A crop-spraying drone needs a 10 L tank for farm chemicals, light and easy to rinse. Measure from the ground under the drone's centre, y to the rear. Four level lugs carry it from below, 243 mm up, with M4 screws at (±139, ±58). With those out it must slide forward between the legs, which leave 169 mm to each side at 256 mm up and 155 mm at 303 mm. A plate with a 4.5 kg battery sits on top, 330 mm up, on M4 screws at (±116, ±21), and two 30 mm straps pass under it at x = ±50. Threaded rings for the caps go round necks: bore 90.6 mm for filling, at y = -200, and 50.6 mm for the outlet underneath. Landings reach 3 g. We need 300 a year.

At 300 a year, a hollow piece this size suits rotational moulding: one seamless HDPE shell from a fairly cheap mould. The wall is 2.6 mm, and I estimate 12 L up to the neck, so 10 L leaves about 2 L to spare.

The floor slopes to a small flat round the outlet at the centre, so only a little is left to rinse out. Along each side the underside is cut back to a flat ledge at 243 mm. It rests on the lugs and slides along them once the screws are out. At 3 g each lug takes about 116 N, with 1.1 kg for the tank itself and 0.2 kg for its rings, caps and battery plate.

The M4 inserts sit in blind pockets with the wall wrapped round them, so no screw can leak. Two shallow channels in the top let the battery straps through. Both necks are moulded closed and then opened with a hole saw, to 80 and 36 mm. The caps' seals press on the necks themselves, and the threaded rings stay outside the wet wall.

The part in CadQuery (millimetres):

```python
"""Tank."""

import cadquery as cq
from math import radians, tan

DRAFT = 3
LEG_Y = 58
TANK_WALL, TANK_CORNER, TANK_EDGE = 2.6, 24, 8
TANK = [(52, -270), (80, -238), (135, -232), (160, -200), (160, -25), (150, 0), (160, 25), (160, 205), (130, 240)]
TANK_PARTING, TANK_SHELF, TANK_TOP, TANK_CHINE, TANK_FLOOR = 256, 303, 330, 238, 184
TANK_LEAN, SUMP_SCALE = 8, 0.25
HUMP = (272, 272)
CHANNEL_X, CHANNEL_W, CHANNEL_DEPTH = 50, 44, 6
TANK_SEAT_Z, TANK_SEAT_X = 243, 139
LEDGE_X, LEDGE_CORNER = 127, 2  # a ledge along each side: with its four screws out, the tank slides forward off the lugs
TANK_TOP_INSERT = (116, 21)
INSERT_D, INSERT_L = 5, 8
NECK_Y = -200
NECK_D = 100
NECK_H = 26
NECK_OPENING = 80
OUTLET_D = 60
OUTLET_H = 21
OUTLET_OPENING = 36
NECK_EDGE, NECK_ROOT, HUMP_ROOT = 4, 2, 3       # the round edge leaves a narrow land, so that a hand can squeeze the seal
NECK_RING_WALL = 5


def corners(x, y):
    return [(x, y), (-x, y), (-x, -y), (x, -y)]


TANK_SEATS = corners(TANK_SEAT_X, LEG_Y)
TANK_NECKS = [
    (cq.Location((0, NECK_Y, TANK_SHELF)), NECK_D, NECK_H, NECK_OPENING),
    (cq.Location((0, 0, TANK_FLOOR), (1, 0, 0), 180), OUTLET_D, OUTLET_H, OUTLET_OPENING),
]
TANK_PORTS = [(place * cq.Location((0, 0, height)), opening) for place, _, height, opening in TANK_NECKS]


def tank_outline(inset, z, shrink=1):
    points = [cq.Vector(x * shrink, y * shrink, 0) for x, y in [*TANK, *[(-x, y) for x, y in reversed(TANK)]]]
    outline = cq.Wire.makePolygon(points, close=True)
    outline = outline.fillet2D(TANK_CORNER * shrink, outline.Vertices())
    if inset:
        outline = outline.offset2D(-inset * shrink)[0]
    return outline.moved(cq.Location((0, 0, z)))


def tank_neck(d, height, inset):
    """A closed neck that stands on z = 0, round at its root and at its edge; with inset, the room inside it."""
    r, foot = d / 2 - NECK_RING_WALL - inset, d / 2
    root, edge = NECK_ROOT + inset, NECK_EDGE - inset
    return (
        cq.Workplane("XZ")
        .moveTo(0, -TANK_EDGE)
        .lineTo(foot, -TANK_EDGE)
        .lineTo(foot, -inset)
        .lineTo(r + root, -inset)
        .tangentArcPoint((r, root - inset), relative=False)
        .lineTo(r, height - inset - edge)
        .tangentArcPoint((r - edge, height - inset), relative=False)
        .lineTo(0, height - inset)
        .close()
        .revolve(360, (0, 0, 0), (0, 1, 0))
    )


def tank_body(inset):
    """The closed moulding; with inset, the room inside it."""
    chine_z = TANK_CHINE + 0.75 * inset
    waist = inset + (TANK_PARTING - chine_z) * tan(radians(DRAFT))

    hump_outline = (
        cq.Sketch()
        .rect(HUMP[0] - 2 * inset, HUMP[1] - 2 * inset)
        .vertices()
        .fillet(TANK_CORNER + TANK_EDGE - inset)
    )
    hump = (
        cq.Workplane("XY", origin=(0, 0, TANK_SHELF - 2 * TANK_EDGE))
        .placeSketch(hump_outline)
        .extrude(TANK_TOP - TANK_SHELF + 2 * TANK_EDGE - inset, taper=TANK_LEAN)
        .faces(">Z")
        .edges()
        .fillet(TANK_EDGE - inset)
    )
    # the battery straps pass under the tray here
    top = (CHANNEL_W + 6 * CHANNEL_DEPTH + inset) / 2
    bottom = top - 2 * CHANNEL_DEPTH / tan(radians(30))
    z = TANK_TOP - CHANNEL_DEPTH - inset
    for x in (CHANNEL_X, -CHANNEL_X):
        channel = (
            cq.Workplane("XZ", origin=(0, HUMP[1], 0))
            .polyline([
                (x - bottom, z),
                (x + bottom, z),
                (x + top, z + 2 * CHANNEL_DEPTH),
                (x - top, z + 2 * CHANNEL_DEPTH),
            ])
            .close()
            .extrude(2 * HUMP[1])
        )
        hump = hump.cut(channel)

    x, z, lean = LEDGE_X - 0.75 * inset, TANK_SEAT_Z + inset, (TANK_SEAT_Z - TANK_FLOOR) * tan(radians(2 * TANK_LEAN))
    ledge = (
        cq.Workplane("XZ", origin=(0, 2 * HUMP[1], 0))
        .polyline([(x, z), (x - lean, TANK_FLOOR), (HUMP[0], TANK_FLOOR), (HUMP[0], z)])
        .close()
        .extrude(4 * HUMP[1])
        .edges(cq.selectors.NearestToPointSelector((x, 0, z)))
        .fillet(LEDGE_CORNER + inset)
    )

    body = (
        cq.Workplane("XY")
        .add(tank_outline(inset, TANK_PARTING))
        .toPending()
        .extrude(TANK_SHELF - TANK_PARTING - inset, taper=TANK_LEAN)
        .faces(">Z")
        .edges()
        .fillet(TANK_EDGE - inset)
    )
    sump = cq.Solid.makeLoft(
        [
            tank_outline(inset, TANK_PARTING),
            tank_outline(waist, chine_z),
            tank_outline(waist, TANK_FLOOR + inset, SUMP_SCALE),
        ],
        True,
    )
    body = body.union(cq.Workplane(obj=sump)).union(hump)
    shelf = body.faces("|Z").filter(lambda f: abs(f.Center().z - (TANK_SHELF - inset)) < 0.01).val()
    body = body.newObject(shelf.innerWires()[0].Edges()).fillet(HUMP_ROOT + inset)
    body = body.edges().filter(lambda e: abs(e.Center().z - chine_z) < 0.01).fillet(TANK_EDGE - inset)
    body = body.cut(ledge).cut(ledge.mirror("YZ"))
    for place, d, height, _ in TANK_NECKS:
        body = body.union(cq.Workplane(obj=tank_neck(d, height, inset).val().moved(place)))

    pin = cq.Workplane("XY").circle(INSERT_D / 2 + inset).extrude(INSERT_L + 2 + inset)
    if inset:
        pin = pin.faces(">Z").edges().fillet(inset)
    for x, y in TANK_SEATS:
        body = body.cut(pin.translate((x, y, TANK_SEAT_Z)))
    for x, y in corners(*TANK_TOP_INSERT):
        body = body.cut(pin.mirror("XY").translate((x, y, TANK_TOP)))
    return body


tank = tank_body(0).cut(tank_body(TANK_WALL))
for place, d in TANK_PORTS:
    tank = tank.cut(cq.Workplane(cq.Plane(place)).circle(d / 2).extrude(-2 * TANK_WALL))

result = tank
```
